In the small joint drives of a walking robot, this ring is the front of the standing housing: it holds the output bearing and centres the drive in the limb that carries it. Measured back from the output face, a lip seal 48 mm across lies at 2 to 4.5 mm and a crossed roller bearing 55 mm across at 5 to 15 mm, whose split outer ring must be squeezed endwise; the limb has a 60 mm bore, rests against the ring at 12 mm and is held by six M3 screws on a 67 mm circle that run on into the gear housing, which is 74 mm across, starts at 17 mm and enters the bearing's seat with a spigot. The ring passes on up to 60 N m of torque and a tilting moment of about 50 N m in dry use, and 600 are needed a year.

The ring needs true, concentric seats and little else, so it is turned from 7075-T6 bar and then drilled.

The bearing lies against a shoulder 3.5 mm wide. The wall round it is only 2.5 mm thick, because the limb's 60 mm bore leaves no room for more. That bore stands 0.04 mm clear all round and doesn't support the wall, but the tilting moment stresses it by only 50 000 N mm / (π × 28.7² × 2.5 mm³), about 8 MPa.

The flange ends 0.2 mm short of the gear housing. Three M2.5 screws of its own therefore squeeze the bearing's split ring between shoulder and spigot, and don't just pull two flanges together. They also hold the drive together before it is mounted. Their heads are sunk 2.7 mm, so that the limb lies flat.

Across that gap friction can't be relied on for torque. Three 3.5 mm spring pins on the 67 mm circle carry it: 60 N m / (3 × 33.5 mm) is about 600 N each. Pins and M2.5 screws stand between the six M3 holes. The outside is 74 mm, flush with the gear housing.

The part in build123d (millimetres):

```python
"""Small nose."""

import math
from types import SimpleNamespace
from build123d import *

SPIGOT_PLAY = 0.08
LEAD = 0.5
EDGE = 0.3
CLEAR = {2.5: 2.9, 3: 3.4, 4: 4.5, 5: 5.5, 6: 6.6}  # ISO 273 medium
CAP_HEAD = {2.5: (4.5, 2), 3: (5.5, 2.5), 4: (7, 3), 5: (8.5, 4), 6: (10, 5)}  # ISO 4762: head, key
SPRING_PIN = 3.5
LIMB_CABLE = 4.5


def polar(radius, angle, centre=(0, 0)):
    return (centre[0] + radius * math.cos(math.radians(angle)), centre[1] + radius * math.sin(math.radians(angle)))


def bolt_circle(pcd, count, start=0, centre=(0, 0)):
    return [polar(pcd / 2, start + 360 * k / count, centre) for k in range(count)]


NOSE_Z, ROLLER_Z, SPIGOT, DISC = 2, 5, 2, 2.5
SHIM = 0.15
NIP = 0.2  # left between nose and gear housing, so that their screws squeeze the roller bearing's split ring
NOSE_SCREW = 2.5
NOSE_SCREW_SUNK = 2.7
ROTOR_SHIM = 0.5  # picked for 0.02 to 0.05 of end play: the front bearing takes the wave generator's pull, the rear one its push
BOARD = 1.6
CODE_RING = 1.5
CODE_HUB = (3, 4.8)
CODE_LIP = 0.8
CODE_PAIRS, CODE_TRACKS, SENSOR, SENSOR_GAP = 32, 3.6, 0.9, 0.4  # the poles are so fine that each sensor feels only its own ring
TRANSISTOR, BRIDGE_PITCH, BRIDGE_INSET = (6, 5, 0.75), 6.2, 6  # cooled from both sides; the six of a bridge stand in a row, so far inside the outer motor leads
GAP_PAD, GAP_PAD_SQUEEZE = 1, 0.25  # between them and a boss in the cap
PLUG = SimpleNamespace(name="Plug", width=13, height=6, pin=1.8, poles=7.8, cable=LIMB_CABLE, amperes=15)


class Drive(SimpleNamespace):
    """The sizes of one module, and the stations along its axis that follow from them."""

    def __init__(self, **sizes):
        super().__init__(**{"motor_name": sizes["name"], "stretch": 0, "dowel_proud": 0, **sizes}, sizes=sizes)
        self.roller_top = ROLLER_Z + self.roller[2]
        self.gear_z = self.roller_top + SPIGOT
        self.cup_z = self.roller_top + DISC
        self.hub_top = self.roller_top - self.disc_sunk - SHIM
        self.tube_flange_z = self.cup_z + self.boss_height
        self.spline_z = self.cup_z + self.cup_depth
        self.shim_z = self.spline_z - ROTOR_SHIM
        self.spline_top = self.spline_z + self.spline_width
        self.motor_z = self.spline_top + self.gear_screw + SPIGOT + 0.5
        self.coil_z = self.spline_top + 1
        self.stack_z = self.coil_z + self.coil_end
        self.stack_top = self.stack_z + self.stack
        self.coil_top = self.stack_top + self.coil_end
        self.rotor_z = self.stack_z - 1
        self.wall_top = self.coil_top + 3.5
        self.rear_bearing_top = self.wall_top - 1
        self.rear_bearing_z = self.rear_bearing_top - self.rear_bearing[2]
        self.cap_z = self.wall_top + 1
        self.board_z = self.wall_top + 3.5
        self.board_top = self.board_z + BOARD
        self.motor_ring_z = self.board_z - SENSOR - SENSOR_GAP - CODE_RING
        self.output_ring_z = self.board_top + SENSOR + SENSOR_GAP
        self.sensor_r = CODE_PAIRS * self.pole / math.pi - CODE_TRACKS / 2
        self.code_ring = round(2 * (self.sensor_r + CODE_TRACKS))
        self.code_hub = self.front_bearing[0] + 2 * CODE_HUB[0]
        self.length = self.wall_top + 11
        self.tube_top = self.output_ring_z + CODE_HUB[1] - CODE_LIP
        self.flange = self.mount_pcd + self.outside - self.tie_pcd
        self.coil_radii = (self.stator_bore / 2 + 1.3, self.stator / 2 - 2)
        half_step = 180 / self.bolts
        first = 0 if self.bolts == 6 else half_step
        self.mount_holes = bolt_circle(self.mount_pcd, self.bolts, first)
        self.output_holes = bolt_circle(self.output_pcd, self.bolts, first)
        self.cup_holes = bolt_circle(self.cup_pcd, self.bolts, first + half_step)
        self.pin_holes = bolt_circle(self.hub - 2 * SPRING_PIN, 2, 90)
        self.spline_holes = bolt_circle(self.spline_pcd, 12)
        self.tie_holes, self.nose_holes = (bolt_circle(pcd, 3, 90) if self.bolts == 6 else bolt_circle(pcd, 4, 45) for pcd in (self.tie_pcd, self.mount_pcd))
        self.dowel_holes = bolt_circle(self.mount_pcd, self.bolts // 2, half_step - first)
        self.board_holes = bolt_circle(self.board - 7, 2, 45)
        self.fan_pads = [(x, 10 - self.board / 2) for x in (0, 2.5) if self.fan]
        self.lead_holes = [polar(sum(self.coil_radii) / 2, angle) for angle in (160, 180, 200)]
        self.bridge_x = round(self.lead_holes[0][0] + BRIDGE_INSET, 1)
        self.transistors = [(self.bridge_x, (2.5 - k) * BRIDGE_PITCH) for k in range(6) if self.cooled]
        self.gap_pad = (TRANSISTOR[0] + 2, math.ceil(6 * BRIDGE_PITCH))
        self.sink_z = self.board_top + TRANSISTOR[2] + GAP_PAD - GAP_PAD_SQUEEZE

    def stretched(self, stack, **sizes):
        """The same module round a longer motor."""
        return Drive(**{**self.sizes, "stack": stack, "stretch": stack - self.stack, **sizes})

    def piece(self, kind):
        return f"{self.motor_name if kind in MOTOR_PIECES else self.name} {kind}"


def side_by_side(plug):
    """Sockets for the leads in and out: plug, angle, offset."""
    return [(plug, 0, way * (plug.width + 1) / 2) for way in (1, -1)]


MOTOR_PIECES = ("motor housing", "cable tube", "rotor shaft", "stator", "windings", "rotor")
SMALL = Drive(name="Small", outside=74, nose=60, mount_z=12, mount_pcd=67, tie_pcd=67, rim_screw=3, tie_length=30, tie_depth=7.5, mount_length=18, bolts=6,
              hub=38, pilot=15, pilot_bore=12, seal=48, output_pcd=23, output_screw=4, roller=(30, 55, 10), roller_pitch=42.1, roller_grams=(71, 49), disc_sunk=1,
              frame=17, spline=60, spline_width=6.5, spline_pcd=54, pitch_circle=43.2, cup_depth=21.5, boss=27, boss_height=3.5, cup_bore=11, cup_pcd=19,
              gear_screw=3, cup_screw_length=14, spline_screw_length=12, generator_bore=23, gear_grams=(75, 30, 40),
              stator=50, stator_bore=35, stack=14, coil_end=4, rotor_bore=26, motor="0.42 N m, 1.2 peak, wound for 5000 rpm", amperes=5.8, motor_grams=(69, 43, 49),
              front_bearing=(10, 19, 5), rear_bearing=(15, 24, 5), cable_bore=8, board=56, dome=60, pole=1.28, plug_r=30, sockets=side_by_side(PLUG), cooled=False, fan=False)
DOWN = (Align.CENTER, Align.CENTER, Align.MAX)


def polygon(corners, radius=0):
    with BuildSketch() as sketch:
        with BuildLine():
            Polyline(*corners, close=True)
        make_face()
        if radius:
            fillet(sketch.vertices(), radius)
    return sketch.sketch


def turned(*profile, mode=Mode.ADD):
    """Revolves corners (diameter, z) about z; a third number chamfers that corner."""
    corners, points = [Vector(p[0] / 2, p[1]) for p in profile], []
    for k, corner in enumerate(corners):
        neighbours = (corners[k - 1], corners[(k + 1) % len(corners)])
        points += [corner + (n - corner).normalized() * profile[k][2] for n in neighbours] if len(profile[k]) > 2 else [corner]
    revolve(Plane.XZ * polygon(points), Axis.Z, mode=mode)


def holes(points, d, start, end, plane=Plane.XY, lead=0):
    """Holes from start to end along the plane's normal, with a lead-in at the start."""
    with Locations(*[plane.location * Location((u, v, start), (180 * (end > start), 0, 0)) for u, v in points]):
        Cylinder(d / 2, abs(end - start), align=DOWN, mode=Mode.SUBTRACT)
        if lead:
            Cone(d / 2, d / 2 + lead, lead, align=DOWN, mode=Mode.SUBTRACT)


d = SMALL

with BuildPart() as nose:
    turned((d.seal, NOSE_Z, EDGE), (d.nose - SPIGOT_PLAY, NOSE_Z, LEAD), (d.nose - SPIGOT_PLAY, d.mount_z), (d.flange, d.mount_z, EDGE),
           (d.flange, d.gear_z - NIP, EDGE), (d.roller[1], d.gear_z - NIP, LEAD), (d.roller[1], ROLLER_Z), (d.seal, ROLLER_Z))
    holes(d.mount_holes, CLEAR[d.rim_screw], d.gear_z, d.mount_z)
    holes(d.dowel_holes, SPRING_PIN, d.gear_z, d.mount_z)
    holes(d.nose_holes, CLEAR[NOSE_SCREW], d.gear_z, d.mount_z)
    holes(d.nose_holes, CAP_HEAD[NOSE_SCREW][0] + 0.3, d.mount_z, d.mount_z + NOSE_SCREW_SUNK)

result = nose.part
```
